The output shaft of a quarter-turn air actuator carries up to 60 Nm. Heights are from the actuator's mounting face. A valve stem with a 10.9 mm square, 14 mm long, enters from below. Two racks, module 1.5 and 34 mm wide, run at 12 mm pitch radius on opposite sides, centred at 43 mm. A 7 mm stop cam with a 14 mm hexagon hole, its corners rounded to 1 mm, sits from 68.5 mm. The shaft runs in a 30 mm bore at the foot, through which it's fitted from below with the cam on, and in a 13.96 mm bearing at 76 to 82 mm. It passes a 14.2 mm hole to the housing's top at 88 mm, where 5 mm of washers and a clip hold it. By VDI/VDE 3845 it ends 20 mm higher with a 4 mm slot; an indicator needs 10 mm flats there. Both bores need sealing. We build 3,000 a year.

Everything has to pass the 30 mm bore, so the gear's tip is 27.9 mm and the foot journal 29.8 mm. That journal also houses the square socket, leaving 4.2 mm of wall at its corners where the shaft steps to 24 mm. The drilled hole goes 3 mm deeper than the socket, as chip room for the broach.

I turn it from 42CrMo4, hob the teeth and nickel plate it. Sixteen teeth would be undercut without a profile shift, so they have +0.3. Between gear and step lie 8 mm at 20.5 mm diameter, just under the tooth roots, where the hob runs out. The torque gives about 35 MPa there.

The cam's hexagon is 13.9 mm across flats, with its corners turned to 15.6 mm to clear the rounded ones in the hole. Grooves take an O-ring and a split bearing at the foot, and an O-ring and the clip at the top.

The model, in CadQuery:

```python
"""Pinion."""

from math import acos, cos, pi, radians, sin, tan
import cadquery as cq

SLIP = 0.05
STEM_SQUARE = 11
WASHER_T, CLIP_T = 2.5, 1.3
BORE_Z = 43
TOP = 88
STOP_Z = 72
MODULE, TEETH, SHIFT, BACKLASH, GEAR_W = 1.5, 16, 0.3, 0.1, 34
PITCH_R = MODULE * TEETH / 2
LOWER_D, LOWER_SEAL, LOWER_GROOVE = 30, (26.7, 2, 2.6), (27, 6, 5.2)
UPPER_D = 14
UPPER_SEAL_Z = 84.7
CAM_T = 7
CAM_HEX = 14
HEX_BLANK_D = 15.6
SOCKET, SOCKET_DEPTH, PINION_FOOT = STEM_SQUARE, 14, 0.5  # ISO 5211 square
PINION_TOP, FLATS, FLATS_L, DRIVE_SLOT = TOP + 20, 10, 10, 4  # VDI/VDE 3845 shaft end
PINION_CLIP_Z = TOP + 2 * WASHER_T
SMALL_GROOVE = 2.3  # for 1.8 cord
TAP_SIZE, TAP_DRILL, TAP_LENGTH, TAP_DEPTH = 6, 5, 10, 12
DRILL_POINT = 140


def turn(rows):
    """Revolves an outline of (diameter, length) rows."""
    return (
        cq.Workplane("XZ")
        .polyline([(d / 2, z) for d, z in rows])
        .close()
        .revolve(360, (0, 0, 0), (0, 1, 0))
    )


def groove(d, start, width, outside):
    return turn([(d, start), (outside + 1, start), (outside + 1, start + width), (d, start + width)])


def point_length(d):
    return d / 2 / tan(radians(DRILL_POINT / 2))


def gear(start, width):
    base, root, tip = PITCH_R * cos(radians(20)), PITCH_R + (SHIFT - 1.25) * MODULE, PITCH_R + (SHIFT + 1) * MODULE
    roll = lambda r: tan(acos(base / r)) - acos(base / r)
    half = (pi * MODULE / 2 + 2 * SHIFT * MODULE * tan(radians(20)) - BACKLASH) / 2 / PITCH_R + roll(PITCH_R)
    flank = [(r, half - roll(r)) for r in (base + (tip - base) * k / 5 for k in range(6))]
    lower, upper = [[(r * cos(a), s * r * sin(a)) for r, a in flank] for s in (-1, 1)]
    foot = [((root - 0.4) * cos(half + 0.02), s * (root - 0.4) * sin(half + 0.02)) for s in (-1, 1)]
    tooth = (
        cq.Workplane("XY", origin=(0, 0, start))
        .moveTo(*foot[0])
        .lineTo(*lower[0])
        .spline(lower[1:], includeCurrent=True)
        .threePointArc((tip, 0), upper[-1])
        .spline(upper[-2::-1], includeCurrent=True)
        .lineTo(*foot[1])
        .close()
        .extrude(width)
    )
    body = cq.Workplane("XY", origin=(0, 0, start)).circle(root).extrude(width)
    for i in range(TEETH):
        body = body.union(tooth.rotate((0, 0, 0), (0, 0, 1), 360 * i / TEETH))
    return body


GEAR_Z, HEX_Z = (BORE_Z - GEAR_W / 2, BORE_Z + GEAR_W / 2), (STOP_Z - CAM_T / 2, STOP_Z + CAM_T / 2 - 0.2)
JOURNAL_TOP, STEP_TOP = 12.5, GEAR_Z[0] - 8  # the hob runs out between the gear and the step round the socket
PINION_OUTLINE = [
    (LOWER_D - 1.2, PINION_FOOT), (LOWER_D - 0.2, PINION_FOOT + 0.5), (LOWER_D - 0.2, JOURNAL_TOP), (24, JOURNAL_TOP), (24, STEP_TOP), (20.5, STEP_TOP),
    (20.5, HEX_Z[0]), (HEX_BLANK_D, HEX_Z[0]), (HEX_BLANK_D, HEX_Z[1]), (UPPER_D - 0.1, HEX_Z[1]), (UPPER_D - 0.1, PINION_TOP - 0.5), (UPPER_D - 1.1, PINION_TOP)]
PINION_GROOVES = [LOWER_SEAL, LOWER_GROOVE, (UPPER_D - 2.8, UPPER_SEAL_Z - SMALL_GROOVE / 2, SMALL_GROOVE), (12, PINION_CLIP_Z, CLIP_T + 0.05)]

part = turn([(0, PINION_FOOT), *PINION_OUTLINE, (0, PINION_TOP)])
for size in PINION_GROOVES:
    part = part.cut(groove(*size, LOWER_D))
part = part.union(gear(GEAR_Z[0], GEAR_W))

# Six flats for the cam
across = CAM_HEX - 2 * SLIP
hexagon_waste = (
    cq.Workplane("XY", origin=(0, 0, HEX_Z[0]))
    .circle(across)
    .polygon(6, across / cos(radians(30)))
    .extrude(HEX_Z[1] - HEX_Z[0])
)
part = part.cut(hexagon_waste)

# Two flats and the drive slot at the shaft end
flats_waste = (
    cq.Workplane("XY", origin=(0, 0, PINION_TOP - FLATS_L))
    .pushPoints([(0, -FLATS / 2 - 15), (0, FLATS / 2 + 15)])
    .rect(30, 30)
    .extrude(FLATS_L)
)
part = part.cut(flats_waste)
part = part.cut(cq.Workplane("XY", origin=(0, 0, PINION_TOP)).box(UPPER_D, DRIVE_SLOT, 2 * DRIVE_SLOT))

# Socket bore, then the tapped hole in the top
bore_end = PINION_FOOT + SOCKET_DEPTH + 3
part = part.cut(turn([
    (0, PINION_FOOT - 0.5), (SOCKET, PINION_FOOT - 0.5), (SOCKET, bore_end), (0, bore_end + point_length(SOCKET))]))
part = part.cut(turn([
    (0, PINION_TOP + 0.5), (TAP_SIZE, PINION_TOP + 0.5), (TAP_SIZE, PINION_TOP - TAP_LENGTH), (TAP_DRILL, PINION_TOP - TAP_LENGTH),
    (TAP_DRILL, PINION_TOP - TAP_DEPTH), (0, PINION_TOP - TAP_DEPTH - point_length(TAP_DRILL))]))

part = part.cut(cq.Workplane("XY", origin=(0, 0, PINION_FOOT)).box(SOCKET, SOCKET, 2 * SOCKET_DEPTH))

result = part
```
